This is the round wall of the chamber in which a spin dryer rinses and dries 200 mm wafers. The chamber's axis falls 10° to the rear.

- Datum: the axis and the front of the face plate. Angles run anticlockwise from the right, seen from the front.
- Ends: welded to the face plate, 9.5 mm back, with a bore of 362 mm, and to a flat back, 290 mm back.
- Bottom: opens along its whole length into a half-round channel, 44.5 mm outside with a 1.9 mm wall, whose edges lie 181.7 mm below the axis.
- Passing through: M8 nozzles at 228° and 112°, eight in each row, 24 mm apart from 82 mm back; one M12 nozzle at −8°, 38 mm back; ionised gas at 90°, through a round-ended way 120 x 44 mm, centred 165 mm back.
- A 290 W blanket, 335 x 190 mm, heats it from outside.
- Deionised water and nitrogen to 70 °C, unpressurised. Nothing may corrode.
- 150 a year.

The wall must shed water, pass heat and give nothing off to the wafers. I make it of 316L sheet, 1.9 mm thick, laser cut with all its openings while flat, then rolled to 181 mm inside radius. It meets the face plate's bore without a step.

The sheet stops 6.5° short of the bottom on each side. That leaves a gap 41 mm wide over the channel, so water drains along the whole length. The gap also does away with a closing seam: the two long edges are welded to the channel instead. Over 280 mm of length the 10° lean gives 280 × sin 10° = 49 mm of fall.

The nozzle holes are 8.3 and 12.3 mm, 0.3 mm over their threads. The blanket's heat meets little resistance: 290 W / 0.064 m² × 0.0019 m / 15 W/mK = 0.6 K across the wall.

After welding, the bowl is electropolished.

The model, in OpenSCAD:

```openscad
// Bowl shell.

$fn = 96;

GAUGE_14 = 1.9;
PLATE_3_8 = 9.53;

FACE_T = PLATE_3_8;
BOWL_R = 181;
BOWL_L = 290;
BOWL_GAP = 6.5;
RINSE_ANGLE = 228;
BLOW_ANGLE = -8;
BLOW_Z = -38;
GAS_ANGLE = 112;
NOZZLE_Z = [for (k = [0:7]) -82 - 24 * k];
ION_Z = -165;
ION_L = 120;
ION_W = 44;
SHELL_HOLES = [
    [8.3, RINSE_ANGLE, NOZZLE_Z],
    [8.3, GAS_ANGLE, NOZZLE_Z],
    [12.3, BLOW_ANGLE, [BLOW_Z]]
];

// A radial hole, from the given radius outwards.
module drill(d, radius, angle, z, depth) {
    rotate([0, 0, angle])
        translate([radius, 0, z])
            rotate([0, 90, 0])
                cylinder(d = d, h = depth);
}

module slot(length, width) {
    hull()
        for (side = [-1, 1])
            translate([0, side * (length - width) / 2])
                circle(d = width);
}

// A sheet curved about z, from the angle start.
module wrap(radius, thick, zs, start, sweep_angle) {
    rotate([0, 0, start])
        rotate_extrude(angle = sweep_angle, $fn = 360)
            translate([radius, min(zs)])
                square([thick, max(zs) - min(zs)]);
}

module ion_slot(radius, depth) {
    translate([0, radius, ION_Z])
        rotate([-90, 0, 0])
            linear_extrude(depth)
                slot(ION_L, ION_W);
}

difference() {
    wrap(BOWL_R, GAUGE_14, [-FACE_T, -BOWL_L], BOWL_GAP - 90, 360 - 2 * BOWL_GAP);
    for (hole = SHELL_HOLES, z = hole[2])
        drill(hole[0], BOWL_R - 2, hole[1], z, 6);
    ion_slot(BOWL_R - 4, 8);
}
```
